A laser cutter's gantry runs on a profile rail and is driven by a rack beside it. This part carries the rear stretch of both on the left side of a welded steel bed. Measure across from the rail's centre line and along from the rail's middle.

- It stands on a steel tube whose top is 19.5 mm below the rail's underside and reaches from 55 inboard to 145 outboard.
- Rail: 28 wide, M8 screws every 80 from 120 to 1800.
- Rack: same seat height, back face 40 outboard, tooth roots 59.5 outboard, M6 screws 48 outboard, every 125 from 126.5 to 1751.5.
- It starts at 80, where another seat ends, and ends with the rail at 1840.
- Rail and rack must each find their line without measuring.
- The pinion drives with up to 3.9 kN and pushes the rack inboard with 1.5 kN.
- 200 a year.

Rail and rack need one true surface on a frame that warps when it is welded. So the seat is S235 flat bar, 90 x 25 mm and 1760 long, sawn and welded to the tube. It is milled and tapped only after the whole bed has been stress relieved.

Milling leaves a land 3 mm high and 26 wide, from 14 to 40 mm outboard. The rail is pushed against one side of it and the rack's back against the other. The pinion's 1.5 kN then presses the rack onto a solid shoulder, not onto its screws.

The bar ends 60 mm outboard, 0.5 mm past the tooth roots, so the rack's body is carried and the teeth stand free. The 22 M8 and 14 M6 threads go through the full 19.5 mm. The joint at 80 falls between screws of both rows.

The part in FreeCAD (millimetres):

```python
"""Left rear rail seat."""

import FreeCAD as App
import Part
from FreeCAD import Vector

UP = Vector(0, 0, 1)
RIGHT = Vector(1, 0, 0)


def row(count, pitch, middle=0):
    return [middle + (k - (count - 1) / 2) * pitch for k in range(count)]


def span(size, middle=0):
    return middle - size / 2, middle + size / 2


Y_TRAVEL = 3025
OVERRUN = 30
Y_STROKE = Y_TRAVEL + 2 * OVERRUN
GANTRY_HOME = 575
GANTRY_MID = GANTRY_HOME + Y_STROKE / 2
RAIL = {15: (15, 15, 11, 60, 4.5, 7.5, 5.3), 20: (20, 17.5, 14.6, 60, 6, 9.5, 8.5), 30: (28, 26, 20.5, 80, 9, 14, 12)}
SEAT_T = 19.5
SEAT_X = (890, 980)
SEAT_JOINT = 80
LAND_H = 3
MODULE = 2
RACK = 24
RACK_HOLE_Y = -14
RACK_PITCH = 125
Y_RAIL_X, Y_RAIL_L, Y_BLOCKS = 920, 3680, (0, 432)
Y_RACK_X, Y_RACK_L, Y_PINION = 982, 3250, 405
Y_RAIL_MID = GANTRY_MID + Y_BLOCKS[1] / 2
Y_RACK_MID = GANTRY_MID + Y_PINION
LAND_X = (Y_RAIL_X + RAIL[30][0] / 2, Y_RACK_X + MODULE - RACK)  # the shoulders of rail and rack


def block(x, y, z):
    corner = Vector(min(x), min(y), min(z))
    return Part.makeBox(abs(x[1] - x[0]), abs(y[1] - y[0]), abs(z[1] - z[0]), corner)


def tapped(m, depth, places):
    return [Part.makeCylinder(m / 2, depth, p, -UP) for p in places]


def to_side(shape, side):
    """Handed pieces are drawn for the right side, and mirrored for the left."""
    return shape.mirror(Vector(0, 0, 0), RIGHT) if side < 0 else shape


def rail_holes(size, length, middle=0):
    return row(int((length - 16) // RAIL[size][3]) + 1, RAIL[size][3], middle)


def rack_holes(length, middle=0):
    return row(length // RACK_PITCH, RACK_PITCH, middle)


Y_RAIL_HOLES = [(Y_RAIL_X, y) for y in rail_holes(30, Y_RAIL_L, Y_RAIL_MID)]
Y_RACK_HOLES = [(Y_RACK_X + RACK_HOLE_Y, y) for y in rack_holes(Y_RACK_L, Y_RACK_MID)]
side = -1
rear = True

ends = sorted((SEAT_JOINT, span(Y_RAIL_L)[rear]))
seat = block([x - Y_RAIL_X for x in SEAT_X], ends, (-SEAT_T, 0))
land = block([x - Y_RAIL_X for x in LAND_X], ends, (0, LAND_H))
seat = seat.fuse(land).removeSplitter()
for m, points in ((8, Y_RAIL_HOLES), (6, Y_RACK_HOLES)):
    places = [Vector(x - Y_RAIL_X, y - Y_RAIL_MID, 0) for x, y in points if ends[0] < y - Y_RAIL_MID < ends[1]]
    seat = seat.cut(tapped(m, SEAT_T, places))

result = to_side(seat, side)
Part.show(result)
```
